- A cable robot's lower half hangs on two quick-release pins. At each pin this part is the inner jaw of a fork; the hood's end cheek is the outer jaw.
- Datum: the cheek's inner face and the pin's axis, which is square to it.
- Cheek: 4 mm aluminium sheet, flat and free for 54 mm above the pin.
- Pin: 8 mm, bought. Its ball locks behind a face 25 mm from the cheek's outer face.
- Between the jaws enters a tongue 12 mm thick and 20 mm wide, with 0.5 mm of air on each side. It comes from below and ends 10 mm above the pin's axis.
- Load: the tongue pulls down on the pin with 300 N.
- The two jaws' holes must stay in line when the part is taken off and refitted.
- Outdoors; 40 a year.

The pin's length fixes the depth: 25 less the 4 mm cheek is 21 mm. The tongue needs 13 mm of that, which leaves a jaw 8 mm thick. So the part is an L, milled from 6061 bar 18 mm wide: a block on the cheek above the tongue, and a jaw that hangs from it to 12 mm below the pin.

The block starts 12 mm above the pin's axis, 2 mm clear of the tongue. The jaw takes about 300 x 8.5 / 19 = 134 N, 17 mm from the cheek, or 2.3 N m. The upper of two M4 screws, 24 mm above the block's lower edge, holds that with under 100 N.

Two 5 mm dowels place the part, so the holes line up again after refitting. The pin's hole is 8.2 mm with a 0.7 mm lead-in on the tongue's side, where the pin arrives. The inner corner has a 2 mm radius for the cutter. One of 3.5 mm is too large: the tongue's top edge, 0.5 mm from the jaw and 2 mm below the block, clears it by only 3.5 - √(3² + 1.5²) = 0.15 mm, and touches it when the tongue strays 0.2 mm toward the jaw. The 2 mm radius starts level with the tongue's end and leaves the full 0.5 mm. A cutter with a 2 mm corner radius, working from the cheek's side, leaves it.

The part in CadQuery (millimetres):

```python
"""Keeper. The inner jaw of a lock pin's fork; X runs away from the cheek, whose inner face is X = 0. Y runs up, and the pin's axis lies at Y = -86."""

import cadquery as cq

SEAM = 0.5
DOWEL_L = 12
DOWEL_OUT = 3.5
DOWEL_SEAT = 4.98
UPRIGHT_W = 20
UPRIGHT_T = 12
LOCK_Z, LOCK_D, KEEPER_SCREWS, KEEPER_L = -86, 8, (-50, -68), 21
KEEPER_DOWELS = (-41, -59)
KEEPER_BORE = LOCK_D + 0.2
PITCH = {3: 0.5, 4: 0.7, 5: 0.8, 6: 1, 8: 1.25}
LEFT = (-1, 0, 0)
BACK = (0, 1, 0)


def facing(origin, normal):
    """A workplane that looks along the normal."""
    return cq.Workplane(cq.Plane(origin, BACK, normal))


def tap(body, plane, size, depth, points):
    """Blind threads, drilled three pitches deeper."""
    return (
        body.copyWorkplane(plane)
        .pushPoints(points)
        .hole(size, depth)
        .copyWorkplane(plane)
        .pushPoints(points)
        .hole(size - PITCH[size], depth + 3 * PITCH[size])
    )


gap, step, high = SEAM + UPRIGHT_T + SEAM, LOCK_Z + 12, KEEPER_DOWELS[0] + 6
part = (
    cq.Workplane("XY")
    .polyline([(0, high), (0, step), (gap, step), (gap, LOCK_Z - 9), (gap + 2, LOCK_Z - 12), (KEEPER_L, LOCK_Z - 12), (KEEPER_L, high)])
    .close()
    .extrude(UPRIGHT_W / 2 - 1, both=True)
)
part = part.edges("|Z").edges(cq.selectors.NearestToPointSelector((gap, step, 0))).fillet(2)
part = part.edges("|Z").edges(cq.selectors.NearestToPointSelector((KEEPER_L, high, 0))).fillet(4)

part = tap(part, facing((0, 0, 0), LEFT), 4, 14, [(z, 0) for z in KEEPER_SCREWS])
part = (
    part.copyWorkplane(facing((0, 0, 0), LEFT))
    .pushPoints([(z, 0) for z in KEEPER_DOWELS])
    .hole(DOWEL_SEAT, DOWEL_L - DOWEL_OUT)
)
part = (
    part.copyWorkplane(facing((gap, 0, 0), LEFT))
    .pushPoints([(LOCK_Z, 0)])
    .cskHole(KEEPER_BORE, KEEPER_BORE + 2 * 0.7, 90)
)

result = part
```
